The deck carries a servo's motor below and its gears above. Datum: centre of the 65×30 case, on the motor's mounting face, z up.

- Case walls, 1.55 thick, end at z 3.1 below and restart at z 4.1 above. Each holds a Ø1 seal cord in a rebate 0.75 deep that faces the deck, for IP67.
- x −8.45: motor boss Ø6.2×1.1, M2 screws at y ±8.5, pinion Ø3.6 up to z 3.5.
- x 3.7: press bush Ø9.03, its flange seated at z 2; wheel Ø21.9, z 1.85–3.25, dished Ø12.7×0.5 underneath, meshing with that pinion.
- x −9.6: Ø2 pin, foot at z 4.5, inside a turning Ø9 cup roofed at z 8.75, whose Ø22 rim starts at z 3.6 and whose pinion's lower end runs at z 8.45.
- x 19.5: fixed inner ring of a 9×17×4 bearing from z 3.85, loaded to 1.6 kN, inside a turning hub Ø19.4 with teeth Ø22.6 from z 5.75; potentiometer below, neck Ø4.98, M2 screws at y ±9.2.
- Dowels Ø2.5: (11.6, −11.2), (−28.2, 0).
- Cover's M2 screws: (−2.4, −11.5), (10.2, 11.5), cover landing at z 7.9.
- Case screws Ø2.5: (±29.55, ±12.05).

It works in grease, warm from the motor. 30,000 yearly.

At 1.6 kN the bearing post decides the material. It is 9 mm across with a 5 mm bore for the potentiometer's neck. Taken from the lowest floor it sees 1,600 × 4.35 / 65 = 107 MPa, which plastic would not hold and A380, yielding near 160 MPa, does. The volume pays for a die. Castings alone cannot place gear centres, so the seats carry 0.3 mm of stock and are milled.

A 1 mm flange fills the gap between the case walls, and spigots enter both. The first wheel runs in a 22.5 mm well with a 1.5 mm floor.

The far pin stands only 1.15 mm from the motor axis, so a 7 mm turret holds it above a 4.5 mm pocket for the pinion, and the well cuts into that pocket to let the teeth meet. It also shaves the turret to 1.05 mm beside the pin.

The cover's screw posts stop 0.05 mm short, so that the cover's lip closes first.

CAD program (build123d, mm):

```python
"""Gear deck. Carries the motor, potentiometer, gear pins and lower bearing on machined seats; only the painted edge of its flange shows. The motor's mounting face lies at z = 26.1 here."""

import math
from build123d import *

LENGTH, WIDTH, HEIGHT, CORNER = 65, 30, 48, 2
HIGH_SEAM = 29.2
COVER_Z = 30.2
WALL = 1.55
SPIGOT_INSET = WALL + 0.1
SCREW_HOLE = 2.8
PILLAR_R = 2.8
SCREW_INSET = WALL + SCREW_HOLE / 2
SCREW_PLACES = [(sx * (LENGTH / 2 - SCREW_INSET), sy * (WIDTH / 2 - SCREW_INSET)) for sx in (-1, 1) for sy in (-1, 1)]
CHAMFER = 0.3
EDGE_BREAK = 0.1
TOP_SCREW_PLACES = [(-2.4, -11.5), (10.2, 11.5)]
TOP_SCREW = 2
POST_D = 3.8
POST_TOP = 34
POST_GAP = 0.05
CENTRES_1, CENTRES_2, CENTRES_4 = 12.15, 13.3, 15.8  # the second and third meshes share their centres
OUTPUT_X = 19.5
MIDDLE_X = OUTPUT_X - CENTRES_4
FAR_X, MOTOR_X = MIDDLE_X - CENTRES_2, MIDDLE_X - CENTRES_1
DECK_Z, WELL_FLOOR, BUSH_SEAT_Z, SLAB_TOP, RIM_TOP = 26.1, 27.6, 28.1, 29.3, 32.2
GREASE_FILM = 0.05
WHEEL_GAP = 0.35
WHEEL_1_FACE = 1.4
WHEEL_2_FACE = 1.8
OUTPUT_FACE = 5.8
DISH = 0.5
DECK_BUSH_D = 9
BUSH_FLANGE = 0.3
BUSH_BOSS_D = 12
GEAR_1_Z = BUSH_SEAT_Z + BUSH_FLANGE + GREASE_FILM
WHEEL_1_Z = GEAR_1_Z - DISH
WHEEL_2_Z = WHEEL_1_Z + WHEEL_1_FACE + WHEEL_GAP
PINION_3_Z = WHEEL_2_Z + WHEEL_2_FACE + WHEEL_GAP
WHEEL_3_Z = PINION_3_Z + OUTPUT_FACE + WHEEL_GAP
CUP_ROOF = 2.8
CUP_HEIGHT = WHEEL_3_Z - WHEEL_GAP - WHEEL_2_Z
CUP_DEPTH = CUP_HEIGHT - CUP_ROOF
TURRET_D, TURRET_TOP, PINION_POCKET, POCKET_TOP = 7, WHEEL_2_Z + CUP_DEPTH - WHEEL_GAP, 4.5, 29.9
FAR_PIN = 2
FAR_PIN_Z = 30.6
BEARING_FIT = 0.01
PUSH_FIT = 0.02
DECK_WALL, CORNER_NOTCH, WELL_D, MOTOR_PILOT_TOP = 1.2, PILLAR_R + 0.1, 22.5, 27.8
CAST_STOCK, CAST_DRAFT, CAST_BLEND = 0.3, 3, 0.8
M2_TAP_DRILL, POST_THREAD, POST_HOLE_DEPTH, MOTOR_SCREW_HOLE, MOTOR_SCREW_RECESS = 1.6, 4.8, 6, 2.2, 4.4
DOWEL = 2.5
DOWEL_Z = 27.2
DOWEL_PRESS = 0.02
DOWEL_VENT = 2
DOWEL_PLACES = [((MIDDLE_X + OUTPUT_X) / 2, -11.2), (-28.2, 0)]
DOWEL_BOSS_D = 4.2
LOWER_BORE = 9
LOWER_D = 17
LOWER_WIDTH = 4
HUB = 1.9
OUTPUT_Z = PINION_3_Z - HUB
MOTOR_BOSS_D = 6.2
MOTOR_HOLES = 17
SMALL_SCREW = 2
MOTOR_SCREW_PLACES = [(MOTOR_X, way * MOTOR_HOLES / 2) for way in (-1, 1)]
POT_HOLES = 18.4
POT_BORE = 5
POT_SCREW_PLACES = [(OUTPUT_X, way * POT_HOLES / 2) for way in (-1, 1)]
UP = (Align.CENTER, Align.CENTER, Align.MIN)


def level(z):
    return Plane.XY.offset(z)


def outline(inset=0, notch=0):
    """The case in plan, set in by inset; notch cuts it back round the four screws."""
    with BuildSketch() as plan:
        RectangleRounded(LENGTH - 2 * inset, WIDTH - 2 * inset, max(CORNER - inset, SCREW_HOLE / 2))
        if notch:
            with Locations(*SCREW_PLACES):
                Circle(notch, mode=Mode.SUBTRACT)
    return plan.sketch


def discs(d, places, z):
    """Circles of one diameter at the level z."""
    with BuildSketch(level(z)) as sketch:
        with Locations(*places):
            Circle(d / 2)
    return sketch.sketch


def ring(outside, inside, x, z):
    """A flat ring about an axis of the train, at the level z."""
    with BuildSketch(level(z)) as sketch:
        with Locations((x, 0)):
            Circle(outside / 2)
            Circle(inside / 2, mode=Mode.SUBTRACT)
    return sketch.sketch


def side_view(points):
    """A closed outline in x and z."""
    with BuildSketch(Plane.XZ) as sketch:
        with BuildLine():
            Polyline(*points, close=True)
        make_face()
    return sketch.sketch


def cast_boss(d, places, top, foot=SLAB_TOP):
    """Bosses that are d across at the top, and grow by the draft toward their foot."""
    with BuildPart() as boss:
        with Locations(*[(x, y, foot) for x, y in places]):
            Cone(d / 2 + (top - foot) * math.tan(math.radians(CAST_DRAFT)), d / 2, top - foot, align=UP)
    return boss.part


def deck_casting():
    """The gear deck as it leaves the die, with stock on the faces that are machined."""
    stock, lead_in = CAST_STOCK, CHAMFER + CAST_STOCK
    under, flange_top, floor, post_top = DECK_Z - stock, COVER_Z + stock, WELL_FLOOR + stock, OUTPUT_Z + LOWER_WIDTH
    with BuildPart() as deck:
        # Flange, the slab that enters the middle case, and the rim that enters the cover
        extrude(level(HIGH_SEAM) * outline(), flange_top - HIGH_SEAM)
        extrude(level(HIGH_SEAM) * outline(SPIGOT_INSET, CORNER_NOTCH), under - HIGH_SEAM, taper=CAST_DRAFT)
        extrude(level(flange_top) * outline(SPIGOT_INSET - stock, CORNER_NOTCH - stock), RIM_TOP - flange_top, taper=CAST_DRAFT)
        ends = deck.edges().group_by(Axis.Z)
        chamfer(ends[0] + ends[-1], lead_in)
        # Tray for the gears; the rim dips under the output gear
        extrude(level(RIM_TOP) * outline(SPIGOT_INSET + DECK_WALL, CORNER_NOTCH + DECK_WALL), SLAB_TOP - RIM_TOP, taper=CAST_DRAFT, mode=Mode.SUBTRACT)
        dip = PINION_3_Z - WHEEL_GAP
        extrude(side_view([(OUTPUT_X, RIM_TOP), (OUTPUT_X + RIM_TOP - dip, dip), (LENGTH / 2, dip), (LENGTH / 2, RIM_TOP)]), WIDTH, both=True, mode=Mode.SUBTRACT)
        # Post for the lower bearing and turret for the far pin, blended into the floor
        add(cast_boss(LOWER_BORE + 2 * stock, [(OUTPUT_X, 0)], post_top))
        chamfer(deck.edges().group_by(Axis.Z)[-1], lead_in)
        add(cast_boss(TURRET_D, [(FAR_X, 0)], TURRET_TOP + stock))
        fillet(deck.edges().filter_by_position(Axis.Z, SLAB_TOP - 0.01, SLAB_TOP + 0.01), CAST_BLEND)
        # Posts for the top screws and bosses for the dowels
        add(cast_boss(POST_D, TOP_SCREW_PLACES, POST_TOP + stock))
        add(cast_boss(DOWEL_BOSS_D, DOWEL_PLACES, RIM_TOP))
        # Well for the first wheel, between post and turret, with the boss of its bush
        with BuildSketch(level(SLAB_TOP)):
            with Locations((MIDDLE_X, 0)):
                Circle(WELL_D / 2 - stock)
            for d, x in ((LOWER_BORE + 2 * stock, OUTPUT_X), (TURRET_D, FAR_X)):
                with Locations((x, 0)):
                    Circle(d / 2 + stock + CAST_BLEND, mode=Mode.SUBTRACT)
        extrude(amount=floor - SLAB_TOP, taper=CAST_DRAFT, mode=Mode.SUBTRACT)
        add(cast_boss(BUSH_BOSS_D + 2 * stock, [(MIDDLE_X, 0)], BUSH_SEAT_Z + stock, floor))
        # Cored leads of the three large holes
        for d, x, top in ((POT_BORE - 2 * stock, OUTPUT_X, post_top), (DECK_BUSH_D - 2 * stock, MIDDLE_X, BUSH_SEAT_Z + stock), (PINION_POCKET - 5 * stock, MOTOR_X, POCKET_TOP - stock)):
            extrude(discs(d, [(x, 0)], under), top - under, taper=CAST_DRAFT, mode=Mode.SUBTRACT)
    return deck.part


post_top = POST_TOP - POST_GAP  # a shade short, so that the cover's lip closes first
with BuildPart() as deck:
    add(deck_casting())
    # Underside: its face, the motor's pilot, the pinion's pocket, and the screw holes
    split(bisect_by=level(DECK_Z))
    extrude(discs(MOTOR_BOSS_D + PUSH_FIT, [(MOTOR_X, 0)], DECK_Z), MOTOR_PILOT_TOP - DECK_Z, mode=Mode.SUBTRACT)
    extrude(discs(PINION_POCKET, [(MOTOR_X, 0)], DECK_Z), POCKET_TOP - DECK_Z, mode=Mode.SUBTRACT)
    for d, places in ((SCREW_HOLE, SCREW_PLACES), (MOTOR_SCREW_HOLE, MOTOR_SCREW_PLACES), (SMALL_SCREW, POT_SCREW_PLACES), (POT_BORE, [(OUTPUT_X, 0)]),
                      (DECK_BUSH_D, [(MIDDLE_X, 0)]), (M2_TAP_DRILL, [(FAR_X, 0)]), (DOWEL_VENT, DOWEL_PLACES)):
        extrude(discs(d, places, DECK_Z), TURRET_TOP - DECK_Z, mode=Mode.SUBTRACT)
    # Seal face and rim
    with BuildSketch(level(COVER_Z)):
        Rectangle(LENGTH, WIDTH)
        add(outline(SPIGOT_INSET, CORNER_NOTCH), mode=Mode.SUBTRACT)
    extrude(amount=HEIGHT - COVER_Z, mode=Mode.SUBTRACT)
    # Tops of the turret and the posts
    split(bisect_by=level(TURRET_TOP), keep=Keep.BOTTOM)
    extrude(discs(POST_D + 1, TOP_SCREW_PLACES, post_top), 1, mode=Mode.SUBTRACT)
    # Well, which opens the pinion's pocket; seat and shoulder of the lower bearing
    extrude(ring(WELL_D, BUSH_BOSS_D, MIDDLE_X, WELL_FLOOR), TURRET_TOP - WELL_FLOOR, mode=Mode.SUBTRACT)
    extrude(discs(BUSH_BOSS_D, [(MIDDLE_X, 0)], BUSH_SEAT_Z), 1, mode=Mode.SUBTRACT)
    extrude(ring(LOWER_D, LOWER_BORE - BEARING_FIT, OUTPUT_X, OUTPUT_Z), LOWER_WIDTH, mode=Mode.SUBTRACT)
    # Pin seats, each with a step to stop on
    extrude(discs(FAR_PIN, [(FAR_X, 0)], FAR_PIN_Z), TURRET_TOP - FAR_PIN_Z, mode=Mode.SUBTRACT)
    extrude(discs(DOWEL - DOWEL_PRESS, DOWEL_PLACES, DOWEL_Z), RIM_TOP - DOWEL_Z, mode=Mode.SUBTRACT)
    # Threads of the top screws, and recesses for the motor screws
    extrude(discs(M2_TAP_DRILL, TOP_SCREW_PLACES, post_top), -POST_HOLE_DEPTH, mode=Mode.SUBTRACT)
    extrude(discs(TOP_SCREW, TOP_SCREW_PLACES, post_top), -POST_THREAD, mode=Mode.SUBTRACT)
    extrude(discs(MOTOR_SCREW_RECESS, MOTOR_SCREW_PLACES, WELL_FLOOR), RIM_TOP - WELL_FLOOR, mode=Mode.SUBTRACT)
    # Lead-ins
    for d, x in ((MOTOR_BOSS_D, MOTOR_X), (POT_BORE, OUTPUT_X)):
        extrude(discs(d + 2 * CHAMFER, [(x, 0)], DECK_Z), CHAMFER + EDGE_BREAK, taper=45, mode=Mode.SUBTRACT)
    for d, places, z in ((DECK_BUSH_D, [(MIDDLE_X, 0)], BUSH_SEAT_Z), (FAR_PIN, [(FAR_X, 0)], TURRET_TOP), (DOWEL, DOWEL_PLACES, RIM_TOP)):
        extrude(discs(d + 2 * EDGE_BREAK, places, z), -2 * EDGE_BREAK, taper=45, mode=Mode.SUBTRACT)

result = deck.part
```
